The body of a robot's largest joint holds gear, motor and electronics and carries the next link at right angles; 400 a year are needed. From its front face along the barrel's axis come a gear Ø170 × 51 with twelve M6 screws on Ø158, a motor flange Ø169.65 × 10, a motor Ø133 and electronics Ø120 as far as 203, then at 213 a Ø184 cap with a Ø157.9 spigot and a 2 mm O-ring on it, three M4 screws on Ø168 and a Ø3 dowel on Ø171. The next link's spigot, Ø154 × 15 with sixteen radial M5 threads 7.5 mm from its shoulder and a Ø4 pin 4 mm from it, points at the barrel's axis at 99; its shoulder lies 111 mm from that axis, and a band 15 wide and Ø168 outside covers the screws. The joint peaks at 800 N m, also as bending in that connection, and gear and motor must share one axis closely.

A barrel with a wide side neck and thin walls is a casting: milled from solid it would start as a 21 kg block. At 400 a year I choose sand casting in A356, with machined seats.

The wall is 5 mm and grows to 7 round the gear, where the bore is Ø170. Behind it the motor's seat is Ø169.6, a step smaller, so one boring pass from the front cuts both and they share an axis. A ledge 12 mm long, bored Ø146, stops the motor flange and takes the twelve M6 threads.

The neck is Ø168 with a Ø154 socket 18 mm deep. Its end is milled down to Ø165, so the band lies flush over the countersunk heads. There 800 N m gives about 7.5 MPa, or 12 with all sixteen 12 mm countersinks taken out. A 4 mm fillet joins neck and barrel. A 12 mm inner rim at the rear carries the cap's blind threads.

The part in build123d (millimetres):

```python
"""Shoulder housing."""

import math
from dataclasses import dataclass
from functools import cache
from build123d import *

LEAD = 0.5  # lead-in chamfer
REAMED = 0.1  # a pin's hole is drilled so much smaller
PITCH = {3: 0.5, 4: 0.7, 5: 0.8, 6: 1, 10: 1.5, 12: 1.75, 16: 2, 20: 1.5, 25: 1.5}
CLEARANCE = {3: 3.4, 4: 4.5, 5: 5.5, 6: 6.6, 10: 11, 12: 13.5}
CONE_HEAD = 2.24  # ISO 10642 head over thread diameter
SUNK = 0.4  # countersunk heads lie this far under a round face


@dataclass(frozen=True)
class Coupling:
    neck_d: float
    bore: float
    screw: int
    screw_length: int
    screws: int
    pin_d: int
    pin_length: int
    pin_depth: float

    @property
    def seat_d(self):
        return self.neck_d - 2 * BAND_WALL

    @property
    def band_bore(self):
        return self.seat_d - BAND_GRIP

    @property
    def angles(self):
        return [(k + 0.5) * 360 / self.screws for k in range(self.screws)]

    @property
    def thread_depth(self):
        return self.screw_length + SUNK - (self.seat_d - self.bore) / 2 + 2 * PITCH[self.screw]


SPIGOT = 15  # length of every spigot, and width of the band seat
SOCKET = 18  # depth of the bore in a neck
BAND_WALL = 1.5
BAND_GRIP = 1.8  # a cover band's bore is so much under its seat
PIN_AT = 4  # locating pin, from the shoulder
NOTCH_PLAY = 0.3
LARGE = Coupling(168, 154, 5, 16, 16, 4, 10, 6)
SMALL = Coupling(92, 80, 4, 12, 8, 3, 6, 3.5)


@dataclass(frozen=True)
class Core:
    """The hollow shaft and the electronics, which joints of different torque share."""
    name: str
    journal: int
    bearing: str
    bearing_d: int
    seal_d: int
    seal_width: int
    shaft_bore: int
    rotor_bore: int
    brake_seat: int
    flats: int
    tail_d: int
    tail_bearing: str
    tail_bearing_d: int
    tube_d: int
    tube_seat: int
    cable_bore: int
    cam_screw: int
    cam_pcd: int
    ring_d: int
    post_pcd: float
    board_d: int
    phase: float  # diameter of a motor's wires
    wire: float  # and of the supply's
    lane: float  # from lead to lead in a wire grip
    grip_press: float  # and its squeeze on the diameter
    bend: int  # radius in which these wires are laid
    power_plug: str
    motor_plug: str

    plan = property(lambda c: BOARD_PLANS[c.name])
    snap_d = property(lambda c: c.journal - 2 * SNAP_DEPTH)
    bore_snap_d = property(lambda c: c.bearing_d + 2 * BORE_SNAP_DEPTH)


BIG_CORE = Core("Large", journal=50, bearing="6810", bearing_d=65, seal_d=62, seal_width=7, shaft_bore=34, rotor_bore=55, brake_seat=48, flats=45, tail_d=44,
                tail_bearing="6706", tail_bearing_d=37, tube_d=32, tube_seat=30, cable_bore=25, cam_screw=4, cam_pcd=42, ring_d=62, post_pcd=109, board_d=120,
                phase=4, wire=4, lane=5, grip_press=1.6, bend=12, power_plug="XT60", motor_plug="MR60")
WRIST_CORE = Core("Wrist", journal=30, bearing="6806", bearing_d=42, seal_d=40, seal_width=4, shaft_bore=18, rotor_bore=33, brake_seat=28, flats=26, tail_d=25,
                  tail_bearing="6702", tail_bearing_d=21, tube_d=16, tube_seat=15, cable_bore=12, cam_screw=3, cam_pcd=24, ring_d=39, post_pcd=67.5, board_d=76,
                  phase=1.8, wire=2.2, lane=3.5, grip_press=1, bend=7, power_plug="XT30", motor_plug="MR30")
GAP = 2  # between a housing and the next neck
BEARING_WIDTH = 7
TAIL_BEARING_WIDTH = 4
CASING_STEP = 0.4  # a motor casing's seat is so much narrower than the gear's
SNAP_GROOVE, SNAP_DEPTH = 1.6, 0.75  # width and depth of the groove for the rotor shaft's snap ring
BORE_SNAP_DEPTH = 0.6
SNAP_ROOM = 3  # for a snap ring on each side of the front bearing
PLATE_THICK = 11
PLATE_SPIGOT = 3
RING_HUB = 5  # length of the motor encoder ring's seat, and height of both rings over the shaft's end
READER_THICK = 2
BOARD_THICK = 2
GEAR_SCREWS, SPLINE_SCREWS = 12, 16  # the reducer's own hole patterns
POST_ANGLES = (60, 180, 300)  # standoffs


@dataclass(frozen=True)
class Joint:
    name: str
    core: Core
    output: Coupling
    size: int  # of the strain wave gear
    ratio: int
    gear_d: int
    gear_length: int
    gear_pcd: int
    gear_screw: int
    gear_screw_length: int
    gear_grams: int
    gear_average: int  # its limits for the average and the repeated peak torque
    gear_peak: int
    race_d: int
    hat: int  # thickness of the flexspline's flange
    teeth_d: int
    spline_d: int
    spline_length: int
    spline_pcd: int
    output_screw_length: int
    cam_screw_length: int
    collar_d: int
    lip_d: int
    flange: int  # thickness of the motor casing's flange
    ledge_d: float
    ledge_length: int
    casing_d: int
    plate_screw: int
    motor_d: int
    stack: int
    winding: int
    air_gap_d: int
    motor_torque: float
    motor_grams: int
    brake_d: int
    brake_torque: float
    brake_watts: int
    brake_grams: int
    post: int
    rated: int
    peak: int
    speed: int
    ear_turn: int = 0  # from the standoffs to the brake's ears, where their screws have no room inside them

    ledge = property(lambda j: j.gear_length + j.flange)
    race_z = property(lambda j: j.spline_length + 2)  # front of the bearing's outer ring
    bore_snap_z = property(lambda j: j.ledge - SNAP_ROOM)
    front_z = property(lambda j: j.bore_snap_z - BEARING_WIDTH)  # of the rotor's front bearing
    seal_z = property(lambda j: j.front_z - SNAP_ROOM - j.core.seal_width)
    snap_z = property(lambda j: j.front_z - SNAP_GROOVE)
    stack_z = property(lambda j: j.ledge + j.winding + 2)
    plate_z = property(lambda j: j.stack_z + j.stack + j.winding + 3)
    casing_end = property(lambda j: j.plate_z + PLATE_SPIGOT)
    plate_back = property(lambda j: j.plate_z + PLATE_THICK)
    plate_pcd = property(lambda j: (j.casing_d + j.motor_d) / 2)
    plate_screw_length = property(lambda j: 16 if j.plate_screw == 4 else 14)
    brake_pcd = property(lambda j: j.brake_d + 8)
    brake_angles = property(lambda j: [a + j.ear_turn for a in POST_ANGLES])
    reader_z = property(lambda j: j.plate_back + j.post)
    tail = property(lambda j: j.reader_z - 2 - RING_HUB)  # rear end of the rotor shaft
    tail_bearing_z = property(lambda j: j.tail - RING_HUB - TAIL_BEARING_WIDTH)  # clear of the encoder ring's set screws
    lead_r = property(lambda j: round((j.air_gap_d + j.motor_d) / 4))  # where the wires leave the windings
    output_screw_z = property(lambda j: j.gear_screw + 0.5 - SPIGOT - GAP)
    cam_screw_z = property(lambda j: j.core.cam_screw + 1)
    spline_angles = property(lambda j: [j.output.angles[0] + (k + 0.5) * 360 / SPLINE_SCREWS for k in range(SPLINE_SCREWS)])  # between the radial screws


SHOULDER = Joint("Shoulder", BIG_CORE, LARGE, size=40, ratio=120, gear_d=170, gear_length=51, gear_pcd=158, gear_screw=6, gear_screw_length=55, gear_grams=5100, gear_average=586, gear_peak=802,
                 race_d=140, hat=4, teeth_d=102, spline_d=135, spline_length=17, spline_pcd=122, output_screw_length=40, cam_screw_length=20, collar_d=160, lip_d=180,
                 flange=10, ledge_d=146, ledge_length=12, casing_d=133, plate_screw=4, motor_d=115, stack=36, winding=7, air_gap_d=88, motor_torque=6, motor_grams=1800,
                 brake_d=86, brake_torque=10, brake_watts=20, brake_grams=750, post=40, rated=540, peak=800, speed=120)
WRIST = Joint("Wrist", WRIST_CORE, SMALL, size=20, ratio=100, gear_d=90, gear_length=29, gear_pcd=84, gear_screw=3, gear_screw_length=30, gear_grams=810, gear_average=64, gear_peak=107,
              race_d=74, hat=3, teeth_d=51, spline_d=70, spline_length=9, spline_pcd=62, output_screw_length=30, cam_screw_length=10, collar_d=84, lip_d=92,
              flange=6, ledge_d=77, ledge_length=6, casing_d=75, plate_screw=3, motor_d=60, stack=15, winding=4, air_gap_d=44, motor_torque=0.75, motor_grams=210,
              brake_d=48, brake_torque=0.9, brake_watts=8, brake_grams=110, post=25, rated=52, peak=105, speed=180, ear_turn=15)


@dataclass(frozen=True)
class BoardPlan:
    """A drive board as seen from the cap. All its plugs are on this side; its other parts face the motor."""
    land: tuple  # x, y, length and width of the bare board over the bridge
    motor: tuple  # x, y of the back of the motor's plug, which faces -y
    motor_rise: int  # y at which its wires come up past the rim
    tube: int  # from the axis to the back of the plug that faces the centre hole
    neck: int  # the same for the plug that faces the neck
    sockets: dict  # x, y and turn of the upright ones
    rises: dict  # x, y at which their leads come up past the rim
    notches: tuple  # in the rim, from corner to corner


BOARD_PLANS = {
    "Large": BoardPlan(land=(-18, 33, 40, 15), motor=(-28, 9), motor_rise=-45, tube=52, neck=20,
                       sockets={"tube bus": (16, 18, 0), "neck bus": (39, -21, 0), "encoder": (41, 16, 0), "brake": (45, 27, 90), "thermistor": (-44, -30, 90)},
                       rises={"neck bus": (54.5, -10), "encoder": (54, 10), "brake": (52, 14.5), "thermistor": (-39, -41)},
                       notches=((47.5, -13.5, 70, 17.5), (-70, -70, -18.5, -38))),
    "Wrist": BoardPlan(land=(-9.5, 19, 24, 10), motor=(-17, 7), motor_rise=-27, tube=34, neck=9,
                       sockets={"tube bus": (9, 17.5, 0), "neck bus": (17, -18, 90), "encoder": (19, 11.5, 0), "brake": (21.5, 21, 90), "thermistor": (-28, -15, 90)},
                       rises={"neck bus": (32, -7.5), "encoder": (31.5, 6.5), "brake": (31, 10.5), "thermistor": (-23.5, -23.5)},
                       notches=((28.5, -10, 45, 13), (-45, -45, -11, -21.5)))}
HEAT_BLOCK = 20
BLOCK_SUNK = 0.5
GAP_PAD_FITTED = 1.5


@dataclass(frozen=True)
class Housing:
    name: str
    joint: Joint
    neck: Coupling
    d: int
    wall: float
    length: int
    neck_z: int
    neck_length: int
    blend: float
    opening: int  # under the cap
    cap_height: int
    cap_edge: int
    cap_end: float
    cap_pcd: int
    cap_screw: int
    grooves: int
    nose: int = 0  # length of a narrower front end
    socket_z: int = 0  # of the tool's socket

    cap_inside = property(lambda h: h.cap_height - h.cap_end)
    cap_pin_pcd = property(lambda h: (h.opening + h.d) / 2)
    board_top = property(lambda h: h.length + h.cap_inside + BLOCK_SUNK - HEAT_BLOCK - GAP_PAD_FITTED)
    board_post = property(lambda h: round(h.board_top - BOARD_THICK - h.joint.reader_z - READER_THICK))
    cap_screw_length = property(lambda h: 16 if h.cap_screw == 4 else 12)
    cap_seat = property(lambda h: h.cap_screw_length - h.cap_screw - 3)
    cap_thread = property(lambda h: thread_depth(h.cap_screw, h.cap_screw_length, h.cap_seat))  # blind, for it lies outside the O-ring
    groove_x = property(lambda h: [GROOVE_FIRST + k * GROOVE_PITCH for k in range(h.grooves)])


SHOULDER_HOUSING = Housing("Shoulder", SHOULDER, LARGE, d=184, wall=5, length=213, neck_z=99, neck_length=111, blend=4, opening=158, cap_height=16, cap_edge=10, cap_end=5, cap_pcd=168, cap_screw=4, grooves=9)
WRIST_HOUSING = Housing("Wrist", WRIST, SMALL, d=96, wall=4, length=122, neck_z=52, neck_length=72, blend=3, opening=78, cap_height=12, cap_edge=6, cap_end=3, cap_pcd=84, cap_screw=3, grooves=0)
NOSE_D, NOSE_STEP = WRIST_HOUSING.d, 1.5
SOCKET_M = 10
SOCKET_ANGLE = 90
SPOT_D = 14
SPOT_DEPTH = 0.6
RIM = 12  # inner flange under a cap
TAPER = 3  # cast steps run out over this length
CAST_RADIUS = 2.5
CAP_ANGLES = (0, 120, 240)
CAP_PIN, CAP_PIN_DEPTH, CAP_PIN_ANGLE = 3, 3, 180  # a cap goes on one way only
GROOVE_FIRST = -4
GROOVE_PITCH = 9
UP = (Align.CENTER, Align.CENTER, Align.MIN)
DOWN = (Align.CENTER, Align.CENTER, Align.MAX)


def half_section(points):
    """The section of a round piece, from corners (diameter, z), (diameter, z, chamfer) or (diameter, z, 0, radius)."""
    with BuildSketch(Plane.XZ) as section:
        with BuildLine():
            Polyline(*[(p[0] / 2, p[1]) for p in points], close=True)
        make_face()
        for d, z, *edge in points:
            if edge:
                corner = section.vertices().sort_by_distance((d / 2, z, 0))[0]
                if len(edge) == 2:
                    fillet(corner, edge[1])
                else:
                    chamfer(corner, edge[0])
    return section.sketch


def polar(r, angle):
    return r * math.cos(math.radians(angle)), r * math.sin(math.radians(angle))


def spaced(count):
    return [k * 360 / count for k in range(count)]


def on_circle(pcd, angles, z, facing=1):
    """Places on a bolt circle; each z axis points out of the face, up (1) or down (-1)."""
    return [Pos(*polar(pcd / 2, a), z) * Rot(0 if facing > 0 else 180, 0, 0) for a in angles]


def around(d, angles, z):
    """Places on a cylinder; each z axis points outward."""
    return [Rot(0, 0, a) * Pos(d / 2, 0, z) * Rot(0, 90, 0) for a in angles]


def thread_depth(m, length, grip):
    return length - grip + 2 * PITCH[m]


class Cutter(BasePartObject):
    """A round hole along -z from its corners (diameter, z)."""

    def __init__(self, *corners):
        (d0, z0), (d1, z1) = corners[:2]
        mouth = (d0 + (d0 - d1) / (z0 - z1) * 0.3, z0 + 0.3)  # it starts just above the face
        outline = Wire.make_polygon([(0, 0, mouth[1]), *[(d / 2, 0, z) for d, z in (mouth, *corners[1:])], (0, 0, corners[-1][1])])
        super().__init__(Solid.revolve(Face(outline), 360, Axis.Z), mode=Mode.SUBTRACT)


class TappedHole(Cutter):
    """A blind thread, drilled three pitches deeper."""

    def __init__(self, m, depth):
        super().__init__((m, 0), (m, -depth), (m - PITCH[m], -depth), (m - PITCH[m], -depth - 3 * PITCH[m]))


class PlainHole(Cutter):
    def __init__(self, d, depth):
        super().__init__((d, 0), (d, -depth))


class PinHole(Cutter):
    """Reamed, over a slightly deeper drilled hole."""

    def __init__(self, d, depth):
        super().__init__((d, 0), (d, -depth), (d - REAMED, -depth), (d - REAMED, -depth - 1))


class Countersink(Cutter):
    def __init__(self, m, depth, sunk=SUNK):
        mouth = CONE_HEAD * m + 2 * sunk
        super().__init__((mouth, 0), (CLEARANCE[m], (CLEARANCE[m] - mouth) / 2), (CLEARANCE[m], -depth))


def notch(c):
    return c.pin_d + NOTCH_PLAY, PIN_AT + c.pin_d / 2 + 0.5


def socket_features(c, at, wall):
    """Screw holes and the pin's notch in a neck whose end face is at `at`, looking along its +z."""
    with Locations(*[at * p for p in around(c.seat_d, c.angles, -SPIGOT / 2)]):
        Countersink(c.screw, wall + 1)
    with Locations(at * Pos(c.bore / 2 + wall / 2, 0, 0)):
        Box(wall + 2, *notch(c), align=DOWN, mode=Mode.SUBTRACT)


def neck_features(c, at):
    """All that a neck has for its coupling: the band's seat, screw holes and notch."""
    add(Solid.revolve(half_section([(c.seat_d, 0), (c.neck_d + 1, 0), (c.neck_d + 1, -SPIGOT), (c.seat_d, -SPIGOT)]).face(), 360, Axis.Z).moved(at), mode=Mode.SUBTRACT)
    socket_features(c, at, (c.seat_d - c.bore) / 2)


def neck_room(c, length, stock=0):
    """Corners of the room in a neck, from the barrel's axis outward; with stock, as it is cast."""
    land = length - SOCKET
    mouth = [(c.bore - 2 * stock, land + stock * TAPER / 2), (c.bore - 2 * stock, length)] if stock else [(c.bore, land), (c.bore, length - LEAD), (c.bore + 2 * LEAD, length)]
    return [(0, 0), (c.bore + 4, 0), (c.bore + 4, land - TAPER), *mouth, (0, length)]


def neck_plane(z, x=0):
    return Plane((x, 0, z), x_dir=(0, 0, 1), z_dir=(1, 0, 0))


def barrel_room(h):
    j, room = h.joint, h.d - 2 * h.wall
    back, seat = j.ledge + j.ledge_length, j.gear_d - CASING_STEP  # the seats of gear and motor casing are bored in one pass
    return [(0, 0), (j.gear_d + 2 * LEAD, 0), (j.gear_d, LEAD), (j.gear_d, j.gear_length), (seat, j.gear_length + 1), (seat, j.ledge), (j.ledge_d, j.ledge), (j.ledge_d, back), (room, back + TAPER, 0, CAST_RADIUS),
            (room, h.length - RIM - TAPER, 0, CAST_RADIUS), (h.opening, h.length - RIM), (h.opening, h.length - 1), (h.opening + 2, h.length), (0, h.length)]


def barrel_outline(h, stock=0):
    front = [(NOSE_D, -stock), (NOSE_D, h.nose), (h.d, h.nose + NOSE_STEP)] if h.nose else [(h.d, -stock)]
    return [(0, -stock), *front, (h.d, h.length + stock), (0, h.length + stock)]


def tool_socket_seat(h):
    return around(h.d - 2 * SPOT_DEPTH, [SOCKET_ANGLE], h.socket_z)[0]


def tee(outline, neck_d, neck_z, neck_length, blend):
    """A barrel with a neck along x, blended into it."""
    with BuildPart() as body:
        revolve(half_section(outline), Axis.Z)
        body.part = body.part.rotate(Axis.Z, 180)
        with BuildSketch(neck_plane(neck_z)):
            Circle(neck_d / 2)
        extrude(amount=neck_length)
        crotch = body.edges().filter_by(lambda e: e.geom_type not in (GeomType.LINE, GeomType.CIRCLE))
        fillet(crotch, blend)
    return body.part


def neck_hollow(h, stock=0):
    """The room in a housing's neck, which stops at the wall round the gear."""
    with BuildPart() as hollow:
        with Locations(neck_plane(h.neck_z)):
            add(Solid.revolve(half_section(neck_room(h.neck, h.neck_length, stock)).face(), 360, Axis.Z))
        Cylinder(h.d / 2, h.joint.ledge + h.joint.ledge_length + TAPER, align=UP, mode=Mode.SUBTRACT)
    return hollow.part


@cache
def make_housing(h):
    j = h.joint
    with BuildPart() as housing:
        add(tee(barrel_outline(h), h.neck.neck_d, h.neck_z, h.neck_length, h.blend))
        revolve(half_section(barrel_room(h)), Axis.Z, mode=Mode.SUBTRACT)
        add(neck_hollow(h), mode=Mode.SUBTRACT)
        with Locations(*on_circle(j.gear_pcd, spaced(GEAR_SCREWS), j.ledge, -1)):
            PlainHole(j.gear_screw, j.ledge_length + TAPER + 2)
        with Locations(*on_circle(h.cap_pcd, CAP_ANGLES, h.length)):
            TappedHole(h.cap_screw, h.cap_thread)
        with Locations(*on_circle(h.cap_pin_pcd, [CAP_PIN_ANGLE], h.length)):
            PinHole(CAP_PIN, CAP_PIN_DEPTH)
        if h.socket_z:
            with Locations(tool_socket_seat(h)):
                Cylinder(SPOT_D / 2, 2 * SPOT_DEPTH, align=UP, mode=Mode.SUBTRACT)
                PlainHole(SOCKET_M, h.wall + 1)
        neck_features(h.neck, neck_plane(h.neck_z, h.neck_length).location)
    return housing.part


result = make_housing(SHOULDER_HOUSING)
```
